Job: hold a round window and its rubber seal up in the lid of a heated chamber. Window and seal weigh about 12 N; pressure and vacuum are taken by lid and rim, not by you.

Datum is the centre of the chamber's rim, z up, y to the hinges. The lid's flat underside is at z = 5.5, the rim at z = 0. The lid is 266 mm wide, straight-sided from y -98 to 138, with a curved front reaching y -152. The seal fills a 236 mm recess in it. The seal's lips hang from a root 220.2 mm across and spread outwards from 4 mm below the lid's face. M4 threads wait at (±48, ±124) and (±112, ±78); the screw heads are 2.2 mm high.

Do not overlap the hinge leaves, x ±(85 to 125), y 112 to 138, or a latch keeper 34 x 8 mm at y -129. Reagents and wax at 65 °C get here. One per machine, 400 machines a year.

Only 5.5 mm separate lid and rim, and the screw heads take 2.2 mm of that. A flat plate of 2 mm leaves 1.3 mm under the heads. Stainless 304 bears the reagents and can be scraped clean of wax; the laser cuts the whole shape, and nothing is bent.

The central hole is 221 mm, 0.4 mm clear of the seal's root all round. The plate therefore reaches 7.5 mm under the seal's outer part in the 236 mm recess and holds it there, while the lips hang through and spread freely below. The load is only 12 N, shared by eight screws in 4.5 mm holes.

Outside, the plate follows the lid's edge, so there is no extra step to collect wax. Both rear corners are cut away for the hinge leaves, whose front edges just meet the plate, and a bay 60 mm wide at the front clears the latch. Between that bay and the hole 11.5 mm of plate remain, so the ring stays closed.

The part in CadQuery (millimetres):

```python
"""Lid plate. Clamps seal and glass into the lid."""

import cadquery as cq

SIDES = (-1, 1)

THICK = 2
LID_HALF = 133
LID_REAR = 138
LID_CORNER = -98
LID_NOSE = -152
LID_Z = 5.5
LIP_R = 108.5
PLATE_SCREWS = [(x * s, y) for s in SIDES for x, y in ((48, -124), (112, -78), (112, 78), (48, 124))]


def oblong(length, width, radius, places):
    """Rounded blocks, raised from the rim to the lid's underside at each place."""
    return (
        cq.Workplane("XY")
        .pushPoints(places)
        .rect(length, width)
        .extrude(LID_Z)
        .edges("|Z")
        .fillet(radius)
    )


lid_outline = (
    cq.Workplane("XY", origin=(0, 0, LID_Z - THICK))
    .moveTo(-LID_HALF, LID_CORNER)
    .lineTo(-LID_HALF, LID_REAR)
    .lineTo(LID_HALF, LID_REAR)
    .lineTo(LID_HALF, LID_CORNER)
    .threePointArc((0, LID_NOSE), (-LID_HALF, LID_CORNER))
    .close()
    .extrude(THICK)
    .edges("|Z")
    .fillet(2)
)

result = (
    lid_outline
    .cut(oblong(60, 60, 4, [(0, LID_NOSE)]))
    .cut(oblong(104, 52, 4, [(LID_HALF * s, LID_REAR) for s in SIDES]))
    .cut(cq.Workplane("XY").circle(LIP_R + 2).extrude(LID_Z))
    .cut(cq.Workplane("XY").pushPoints(PLATE_SCREWS).circle(4.5 / 2).extrude(LID_Z))
)
```
